- Side rail of a hot-swap drive tray; it also carries the lever's pivot.
- Datum: z = 0 on the face towards the drive, outward positive; x rearwards; y from mid-thickness.
- Bay guide, from x = 19.7 to the rail's end at 120: y = -7.3 to 5.5, outer face z = 3.
- Drive: M3 countersunk screws, heads 5.5, at y = -4.5, x = 24, 38, 100.6 and 114.6.
- Bezel and shield end at x = 11.6, with an M2.5 x 5 thread-forming screw seated at x = 4.3, z = -13.3.
- Pivot pin: 2.5 diameter at x = 4.2, z = -2.9. It pushes rearwards with 400 N when a tray jams.
- A steel claw, 9.5 wide, turns on the pin. It must stop at 55° open, on its rear flank, 4 to 8 from the pivot.
- The lever swings with the claw and must clear the rail. Its flat back, 13.4 wide, lies 4.5 in front of the pivot when shut.
- A leaf spring, 3.8 wide and 0.15 thick, with a 1.9 hole at x = 68, y = -3.9, bears on the guide. Pressed nearly flat, its dip at x = 57.5 is backed by the drive, through the rail.
- 300,000 a year, indoors.

Bar, tab, boss and hinge ears stand in different planes, so I cast them as one in zinc. Slides core the boss and form the ears. Only the pivot is drilled, through both ears at once.

The ears start 4.95 mm from the middle and stand wider apart forwards with the draft, so the claw has at least 0.2 mm a side. At the pin each is about 1.4 mm thick: 200 / (2.5 × 1.4) = 57 MPa in bearing. A rib 1.8 mm high runs from each ear to the tab and carries the thrust. A sloped ledge between the ears stops the claw.

The bar is 3 mm thick with a groove down to a 1.4 mm web, which seats the spring on a cast peg. The peg is cast plain, 1.8 mm across and 1.4 mm high, and staked over the spring; the program draws it staked. Round reliefs sink the screw heads. Up to x = 24, where the lever bends the rail, the groove is only 0.3 mm deep. Behind x = 43.7 two channels core the bar for an even wall. The tip tapers 0.9 mm to find the guide.

The part in FreeCAD (millimetres):

```python
"""Hinge rail. SCREWS and PIVOT give z from midway between the rails, which is RAIL_Z inward of the part's own z = 0."""

import FreeCAD as App
import Part
from FreeCAD import Vector
from math import cos, radians, sin, tan

CAST_DRAFT = 1.5
SHUT_DRAFT = 3
FILLET = 0.4
RAIL_Z, DRIVE_H = 35.1, 15  # an SFF-8201 drive, 69.85 wide and up to 15 high, lies between the rails, centred in its bay
RAIL_END, RAIL_Y, RAIL_FAR, RAIL_H, WEB = 120, 7.3, 5.5, 3, 1.4  # the near edge slides in the bay's guide, outside the drive screws' heads
TIP_L, TIP_LEAD = 3, 0.9  # the tips taper on both edges and the outer face, to find the bay's guides
GROOVE_X, GROOVE_Y, GROOVE_W = 15, -3.9, 4.2
GROOVE_LEAD = 0.3  # the groove is shallow up to the first hole, where the lever bends the rail
HOLE_Y, HOLE_PITCH = 3 - DRIVE_H / 2, 76.6  # SFF-8201 side holes, M3, 3 above the drive's base
HOLE_X = (24, 38)  # the drive with and without an interposer
HOLE_D, SINK_D, RELIEF_D, NOTCH_L = 3.4, 5.4, 5.7, 5  # for ISO 7046 M3 countersunk screws, heads 5.5 across
LOW_RIM = (98, 116.5)
FIELD_DEPTH, FIELDS, OUTER_FIELDS = 0.2, ((15, 19.7, -6.2, -3), (64, 89, -6.2, -4)), ((32, 41, 1, 3), (62, 75, -0.5, 3))
DIMPLE_X, DIMPLE_D = (93.5, 106.5), 2
SKIN, CHANNEL_W, CHANNEL_Y = 0.7, 2.15, (0.1, 2.9)
CORED = (HOLE_X[1] + RELIEF_D, RAIL_END - TIP_L)  # the hinge rail is solid as far as the drive's front screw
TAB_X, TAB_T, TAB_L = 11.6, 1.9, 17.6
EAR_X, EAR_Y, EAR_OUT, EAR_DROP, EAR_R = (0.1, 9.6), 4.95, 6.5, 5.5, 4
STRUT_H = 1.8  # each ear's rib runs on to the tab, to carry the pin's thrust
BOSS_D, BOSS_TIP = 5.3, 4.2  # each boss passes through the bezel, and its screw's head seats on the metal
PILOT_D, PILOT_L = 2.35, 5.7  # cored; the screw forms its own thread
SCREWS = ((4.3, 21.8), (6.3, -27.6))  # x and z of each head's seat
BOW_T = 0.15
DIP_WINDOW = (55.4, 59.6)
PEG_X, PEG_D, PEG_HEAD, PEG_HEAD_H = 68, 1.8, 2.6, 0.6
FRONT = -0.3
PIVOT, OPEN = (4.2, 32.2), 55
LEVER_BACK = FRONT - PIVOT[0]
CLAW_X, CLAW_Z = (-1.5, 0.3), 8.1  # shut, the claws stand 2.2 above the rail, in a cut-out 3 behind the bay's face
FLANK = ((1.6, 4, 0.6), (CLAW_X[1], CLAW_Z, 0.6))  # open, the claws' rear flanks lie on the rail's ledge
PIN_D = 2.5
EAR_BORE, EAR_SINK = PIN_D + 0.05, 2.9

X, Y, Z = Vector(1, 0, 0), Vector(0, 1, 0), Vector(0, 0, 1)


def polygon_face(points):
    """A flat face within a closed run of points."""
    return Part.Face(Part.makePolygon(points + points[:1]))


def across(points, y, length):
    """An upright outline of (x, z) points along the rail, extruded from y towards -Y."""
    return polygon_face([Vector(x, y, z) for x, z in points]).extrude(Vector(0, -length, 0))


def patch(u0, u1, v0, v1):
    """The corners of a rectangle between two pairs of edges, anticlockwise."""
    return [(u0, v0), (u1, v0), (u1, v1), (u0, v1)]


def drafted(points, z, height, taper):
    """A prism on a convex anticlockwise outline at height z, whose sides lean inward by taper degrees."""
    inset = abs(height) * tan(radians(taper))
    base = [Vector(x, y, z) for x, y in points]
    end = []
    for before, here, after in zip(base[-1:] + base[:-1], base, base[1:] + base[:1]):
        u = (here - before).normalize()
        v = (after - here).normalize()
        end.append(here + (v - u) * (inset / u.cross(v).z) + Vector(0, 0, height))
    faces = [polygon_face(base), polygon_face(end)]
    for i in range(len(base)):
        j = (i + 1) % len(base)
        faces.append(polygon_face([base[i], base[j], end[j], end[i]]))
    return Part.Solid(Part.Shell(faces))


def edges_along(shape, axis):
    """The edges of a shape that run along an axis."""
    return [e for e in shape.Edges if abs(e.tangentAt(e.FirstParameter).dot(axis)) > 0.5]


def nearest_edge(shape, point):
    """The edge whose middle lies nearest to a point."""
    return min(shape.Edges, key=lambda e: (e.CenterOfMass - point).Length)


def field_pad(x0, x1, y0, y1, z):
    """A shallow field with rounded corners, from z upwards."""
    pad = Part.makeBox(x1 - x0, y1 - y0, FIELD_DEPTH, Vector(x0, y0, z))
    return pad.makeFillet(0.5, edges_along(pad, Z))


def countersunk(point, direction, d, sink, length):
    """A hole with a 90 degree countersink at its start."""
    hole = Part.makeCylinder(d / 2, length, point, direction)
    return hole.fuse(Part.makeCone(sink / 2, 0, sink / 2, point, direction))


def stud(x, y, z, d, grip, head, height):
    """A stud whose end is upset to a head beyond what it grips."""
    shank = Part.makeCylinder(d / 2, grip, Vector(x, y, z))
    return shank.fuse(Part.makeCylinder(head / 2, height, Vector(x, y, z + grip)))


def boss(x, z):
    """A rail's tapered boss, from the tab to its screw's seat at x."""
    return Part.makeCone(BOSS_TIP / 2, BOSS_D / 2, TAB_X - x, Vector(x, 0, z), X)


def groove_lead(near, far):
    """The shallow start of the groove, with drafted sides and end."""
    z0 = RAIL_H - GROOVE_LEAD
    z1 = z0 + RAIL_H
    flare = RAIL_H * tan(radians(CAST_DRAFT))
    section = [(near, z0), (far, z0), (far + flare, z1), (near - flare, z1)]
    run = polygon_face([Vector(GROOVE_X, y, z) for y, z in section]).extrude(Vector(HOLE_X[1] - GROOVE_X, 0, 0))
    parts = [across([(GROOVE_X, z0), (GROOVE_X, z1), (GROOVE_X - flare, z1)], far, far - near)]
    for y, turn in ((far, 90), (near, 180)):
        corner = Vector(GROOVE_X, y, z0)
        parts.append(Part.makeCone(0, flare, RAIL_H, corner, Z, 90).rotated(corner, Z, turn))
    return run.multiFuse(parts)


def rail_bar(front, seat_x, screw_z, rim_resumes):
    """What both rails share: the bar with its drive holes and spring seat, and the tab with its boss."""
    holes = [(x + rear, HOLE_Y) for x in HOLE_X for rear in (0, HOLE_PITCH)]
    near, far, tip = GROOVE_Y - GROOVE_W / 2, GROOVE_Y + GROOVE_W / 2, RAIL_END - TIP_L
    bar = drafted(
        [(front, -RAIL_Y), (tip, -RAIL_Y), (RAIL_END, TIP_LEAD - RAIL_Y), (RAIL_END, RAIL_FAR - TIP_LEAD), (tip, RAIL_FAR), (front, RAIL_FAR)],
        0, RAIL_H, CAST_DRAFT,
    )
    # the wide front end, whose slope runs on into the bar
    slope_end = GROOVE_X + 2 * RAIL_Y / (RAIL_Y - RAIL_FAR)
    bar = bar.fuse(drafted([(front, 0), (slope_end, 0), (GROOVE_X, RAIL_Y), (front, RAIL_Y)], 0, RAIL_H, CAST_DRAFT))
    bar = bar.cut(across([(tip - 1, RAIL_H), (RAIL_END, RAIL_H - TIP_LEAD), (RAIL_END, RAIL_H)], RAIL_Y, 2 * RAIL_Y))
    bar = bar.removeSplitter()
    rims = [
        e for e in edges_along(bar, X)
        if e.CenterOfMass.z > RAIL_H - TIP_LEAD - 0.1 and e.CenterOfMass.x > GROOVE_X + 2
    ]
    bar = bar.makeFillet(0.3, rims)
    bar = bar.cut(groove_lead(near, far))
    relief_top = RELIEF_D / 2 + RAIL_H * tan(radians(CAST_DRAFT))
    for x, y in holes:
        bar = bar.cut(Part.makeCone(RELIEF_D / 2, relief_top, RAIL_H, Vector(x, y, WEB)))
    bar = bar.cut(drafted(
        [(HOLE_X[0], near), (tip, near), (RAIL_END, near + TIP_LEAD), (RAIL_END, far), (HOLE_X[0], far)],
        WEB, RAIL_H, -CAST_DRAFT,
    ))
    # the rim is notched for the screw heads
    for x0, x1, lead in [(x - NOTCH_L / 2, x + NOTCH_L / 2, 0.5) for x in HOLE_X] + [(LOW_RIM[0], rim_resumes, 6)]:
        bar = bar.cut(across([(x0, WEB), (x1, WEB), (x1 + 0.5, RAIL_H), (x0 - lead, RAIL_H)], HOLE_Y, RAIL_Y))
    for x, y in holes:
        bar = bar.cut(countersunk(Vector(x, y, WEB), -Z, HOLE_D, SINK_D, 2 * RAIL_H))
    bar = bar.cut(drafted(patch(*DIP_WINDOW, near, far), WEB, -WEB, CAST_DRAFT))
    # shallow fields and dimples for the part marks
    for field in FIELDS:
        bar = bar.cut(field_pad(*field, 0))
    for x in DIMPLE_X:
        bar = bar.cut(Part.makeCylinder(DIMPLE_D / 2, FIELD_DEPTH, Vector(x, HOLE_Y, 0)))
    bar = bar.fuse(stud(PEG_X, GROOVE_Y, WEB, PEG_D, BOW_T, PEG_HEAD, PEG_HEAD_H))
    # the tab is drafted on all sides but its front
    tab = drafted(patch(TAB_X - TAB_T, TAB_X + TAB_T, -RAIL_Y, RAIL_Y), 0, -TAB_L, 1)
    tab = tab.cut(Part.makeBox(2 * TAB_T, 4 * RAIL_Y, 4 * TAB_L, Vector(TAB_X - 2 * TAB_T, -2 * RAIL_Y, -2 * TAB_L)))
    bar = bar.fuse(tab).removeSplitter()
    bar = bar.makeFillet(FILLET, [nearest_edge(bar, Vector(TAB_X + TAB_T, 0, 0))])
    bar = bar.fuse(boss(seat_x, screw_z - RAIL_Z))
    pilot_end = PILOT_D / 2 - PILOT_L * tan(radians(1))
    return bar.cut(Part.makeCone(PILOT_D / 2, pilot_end, PILOT_L, Vector(seat_x, 0, screw_z - RAIL_Z), X))


def channels(x0, x1):
    """Two channels that open towards the drive. Their ends slope like their sides, and pass x0 and x1 at half the rail's height."""
    reach = RAIL_H / 2 * tan(radians(SHUT_DRAFT))
    return Part.makeCompound([
        drafted(patch(x0 - reach, x1 + reach, y - CHANNEL_W / 2, y + CHANNEL_W / 2), 0, RAIL_H - SKIN, SHUT_DRAFT)
        for y in CHANNEL_Y
    ])


def slot(x, z, length, d, half_width):
    """A round-ended bar across the rail."""
    r = d / 2
    x0, x1 = x - length / 2 + r, x + length / 2 - r
    y = half_width
    outline = [
        Part.LineSegment(Vector(x0, y, z + r), Vector(x1, y, z + r)),
        Part.Arc(Vector(x1, y, z + r), Vector(x1 + r, y, z), Vector(x1, y, z - r)),
        Part.LineSegment(Vector(x1, y, z - r), Vector(x0, y, z - r)),
        Part.Arc(Vector(x0, y, z - r), Vector(x0 - r, y, z), Vector(x0, y, z + r)),
    ]
    return Part.Face(Part.Wire([c.toShape() for c in outline])).extrude(Vector(0, -2 * half_width, 0))


px, pz = PIVOT[0], PIVOT[1] - RAIL_Z
rib_z = pz + 0.5
swing = radians(OPEN)
slope_x = px + ((RAIL_H - pz) * sin(swing) + LEVER_BACK + 0.2) / cos(swing)  # the ears slope to clear the open lever
slope_z = RAIL_H - (slope_x - EAR_X[0]) / tan(swing)
root, tip = ((px + x * cos(swing) + z * sin(swing), pz + z * cos(swing) - x * sin(swing)) for x, z, _ in FLANK)
ledge = tuple(r + (t - r) * 0.65 for r, t in zip(root, tip))

rail = rail_bar(EAR_X[0], *SCREWS[0], LOW_RIM[1])
rail = rail.cut(channels(*CORED).translated(Vector(0, 0, -FIELD_DEPTH)))  # for an even wall
for field in OUTER_FIELDS:
    rail = rail.cut(field_pad(*field, RAIL_H - FIELD_DEPTH))

# the ears are set back round a small rib
ears = Part.makeBox(EAR_X[1] - EAR_X[0], 2 * EAR_OUT, EAR_DROP, Vector(EAR_X[0], -EAR_OUT, -EAR_DROP))
ears = ears.makeFillet(0.6, [e for e in edges_along(ears, Y) if e.CenterOfMass.z < -EAR_DROP / 2])
ears = ears.fuse(Part.makeBox(TAB_X - px, 2 * EAR_OUT, STRUT_H, Vector(px, -EAR_OUT, rib_z - STRUT_H / 2)))
rail = rail.fuse(ears)
rail = rail.fuse(slot(EAR_X[1] - 1.7, rib_z, 3, 1.2, EAR_OUT + 0.3))
clearance = across(
    [(-1, -EAR_DROP), (EAR_X[0], -EAR_DROP), (EAR_X[0], slope_z), (slope_x, RAIL_H), (-1, RAIL_H)],
    RAIL_Y, 2 * RAIL_Y,
)
clearance = clearance.makeFillet(EAR_R, [nearest_edge(clearance, Vector(EAR_X[0], 0, slope_z))])
rail = rail.cut(clearance)
gap_front = EAR_Y + TAB_X * tan(radians(1))
gap = [(TAB_X, -EAR_Y), (TAB_X, EAR_Y), (0, gap_front), (0, -gap_front)]
rail = rail.cut(polygon_face([Vector(x, y, -10) for x, y in gap]).extrude(Vector(0, 0, 20)))

# the ledge that stops the claws
rail = rail.fuse(across([(ledge[0], 0), (TAB_X, 0), (TAB_X, tip[1]), tip, ledge], EAR_OUT, 2 * EAR_OUT))
rail = rail.cut(countersunk(Vector(px, -EAR_OUT, pz), Y, EAR_BORE, EAR_SINK, 3 * EAR_OUT))

result = rail.removeSplitter()
Part.show(result)
```
